At each end of a spraying drone, a long M6 hand screw passes up through two laminate plates and pulls a tank down. The plates are 3 mm thick and 38 mm apart, and would be drawn together. Put something between them that prevents this. Two per machine, 240 a year.

Datum: the screw's axis, on the lower plate's upper face. M4 × 12 screws come up through the lower plate 28 mm either side of the axis, across the body, and hold your part when the tank is out. The plates end 26 mm ahead of the axis.

Hand tightening gives roughly 800 N. The part sits in spray drift, and the M6 screw should slide through without scoring it or seizing.

Acetal suits this: the steel screw slides in it, spray does not corrode it, and the load is light. Milling from a block needs no mould for 240 pieces.

The post is 38 mm high, the gap between the plates, so the screw's pull goes straight through it. At 40 mm diameter with a 6.6 mm hole it has about 1,220 mm² of end face, and 800 N presses on the laminate with only 0.7 MPa.

The M4 screws lie outside the post, so a foot 10 mm thick reaches out to them with two rounded ears joined by tangents. The screws enter it by 12 − 3 = 9 mm. The foot's radius of 21 mm stays 5 mm inside the plates' front edge.

The model, in CadQuery:

```python
"""Lock post. Stands between the two plates, so that the tank screw cannot draw them together."""

import math
import cadquery as cq

LOWER_BAY = 38
CLEAR = {3: 3.4, 4: 4.5, 6: 6.6}
POST_D, POST_FOOT, POST_EARS = 40, 10, 28


def lozenge(radius, reach, ear):
    """A disc with two round ears on x, joined by tangents."""
    lean = math.asin((radius - ear) / reach)
    ear_x, ear_y = reach + ear * math.sin(lean), ear * math.cos(lean)
    disc_x, disc_y = radius * math.sin(lean), radius * math.cos(lean)
    return (
        cq.Workplane("XY")
        .moveTo(ear_x, ear_y)
        .lineTo(disc_x, disc_y)
        .threePointArc((0, radius), (-disc_x, disc_y))
        .lineTo(-ear_x, ear_y)
        .threePointArc((-reach - ear, 0), (-ear_x, -ear_y))
        .lineTo(-disc_x, -disc_y)
        .threePointArc((0, -radius), (disc_x, -disc_y))
        .lineTo(ear_x, -ear_y)
        .threePointArc((reach + ear, 0), (ear_x, ear_y))
        .close()
    )


def post_foot():
    return lozenge(POST_D / 2 + 1, POST_EARS, 6)


part = (
    post_foot()
    .extrude(POST_FOOT)
    .union(cq.Workplane("XY").circle(POST_D / 2).extrude(LOWER_BAY))
    .faces("<Z")
    .workplane(origin=(0, 0, 0))
    .hole(CLEAR[6])
    .faces("<Z")
    .workplane(origin=(0, 0, 0))
    .pushPoints([(-POST_EARS, 0), (POST_EARS, 0)])
    .hole(4)
)

result = part
```
